A valve disc turns by hand on two shaft ends of 11.85 mm, and each needs a plain bearing in the body. That makes 4,000 bearings a year.

Distances are from the bore's centre, along the shaft:
- The body closes round the bearing as two half-round channels, 14 mm in diameter.
- A rubber seat ends at 31 mm. On one side a plug begins at 41 mm.
- At 36 mm the channel has a round-bottomed groove of 15.6 mm diameter, 2.1 mm wide at 15 mm diameter, to hold the bearing lengthways.
- Worst radial load 266 N, with slow quarter turns.
- No lubrication can be relied on. -20 to 120 °C, in air.
- It slides on over the shaft's end before the body is closed.

Slow turns without sure lubrication suit PTFE, and the part is simple enough to turn, bore and part off from rod in one chucking.

It fills the 10 mm between seat and plug. At 266 N that gives 266 / (11.85 x 10) = 2.2 MPa.

The bore is 12 mm on an 11.85 mm shaft, so 0.075 mm a side. PTFE held in by metal can only swell inwards. Over 100 K a 1 mm wall gains about 0.04 mm, so the shaft stays free when hot.

A ring of 15 x 2 mm at mid-length drops into the groove of both channel halves and stops the bush creeping along the shaft. With the ring in the middle, the bush fits either way round.

The model, in build123d:

```python
"""Stem bush."""

from build123d import *

CHANNEL_D = 14
JOURNAL_D = 12
BUSH_L = 10
RING_D = 15
RING_W = 2
UP = (Align.CENTER, Align.CENTER, Align.MIN)

with BuildPart() as bush:
    Cylinder(CHANNEL_D / 2, BUSH_L, align=UP)
    with Locations((0, 0, BUSH_L / 2)):
        Cylinder(RING_D / 2, RING_W)
    Hole(JOURNAL_D / 2)

result = bush.part
```
